We need a cover over each front load wheel of a driverless forklift, to keep shoes and floor debris out of the tyre. Measure from the wheel's axle and from the outer face of the leg plate beside it.

The wheel is 260 mm in diameter and spans 4 to 106 mm from that face. The leg plate rises 160 mm above the axle and ends 70 mm ahead of it. The body's side sheet has its inner face 95 mm from the leg plate. Its arched rim runs from radius 141 to 153 mm, starting 32 degrees above level at the front and passing over the top to the sill, which lies 60 mm below the axle at the rear. The sheet backs this rim only from about 80 mm behind the axle rearward; further forward the rim is a free strip, 12 mm wide and 5 mm thick.

The guard joins leg plate and rim. Someone will stand on it: allow 1 kN. Indoor use, 300 a year.

A person's weight and a rolling tyre 17 mm away call for a stiff strip held firmly along the leg plate. I cut it by laser from 6 mm S235 and roll it from end to end, with no press tool. It is 95 mm wide, so it fills the gap between leg plate and side sheet and can be welded to both.

The outside radius is 153 mm, flush with the rim. The inside is then 147 mm, and the rim stands 6 mm further in and hides the strip's edge.

The arc covers 168 degrees. It starts with the rim at 32 degrees and ends 20 degrees below level at the rear, about 8 mm above the sill. Ahead of the leg plate's end nothing holds it: strip and rim overhang by 60 mm.

Over the top the rim is free, so the strip carries it and stands out from the leg plate as a 95 mm cantilever. With 1 kN at the outer edge, and 100 mm of strip working, bending is 95,000 / 600 = 158 MPa, against a yield point of 235 MPa, and the edge sinks 0.8 mm. At the front end, too, only the edge at the leg plate is held, so 1 kN on the outer corner bends the strip along a slant from the leg plate's end to the outer edge. The worst slant, 30 degrees off square, is 110 mm long and passes 100 mm from the load: 100,000 / 660 = 152 MPa on average, with a higher peak at the weld's end, which S235 evens out by yielding a little. The edge at the leg plate must be welded inside and out, as a fillet on one side alone would be bent open at its root.

The part in FreeCAD (millimetres):

```python
"""Wheel guard. The origin lies on the wheel's axle, midway between leg plate and side sheet,
47.5 mm from the leg plate's outer face; x points to the front and z up."""

import FreeCAD as App
import Part
from FreeCAD import Vector

SKIN = 5
STRIP = 6
MEDIUM = 15
HALF_WIDTH = 510
INSIDE = HALF_WIDTH - SKIN
LEG_Y = 395
LEG_FACE = LEG_Y + MEDIUM
ARCH_OUT = 153
ARCH_FROM = 32
ARCH_TO = 200

half = (INSIDE - LEG_FACE) / 2
base = Vector(0, 0, -half)
outer = Part.makeCylinder(ARCH_OUT, 2 * half, base, Vector(0, 0, 1), ARCH_TO - ARCH_FROM)
inner = Part.makeCylinder(ARCH_OUT - STRIP, 2 * half, base)
guard = outer.cut(inner)

# Turn the arch to its start angle, then lay its axis along y
guard.rotate(Vector(0, 0, 0), Vector(0, 0, 1), ARCH_FROM)
guard.rotate(Vector(0, 0, 0), Vector(1, 0, 0), 90)

result = guard
Part.show(result)
```
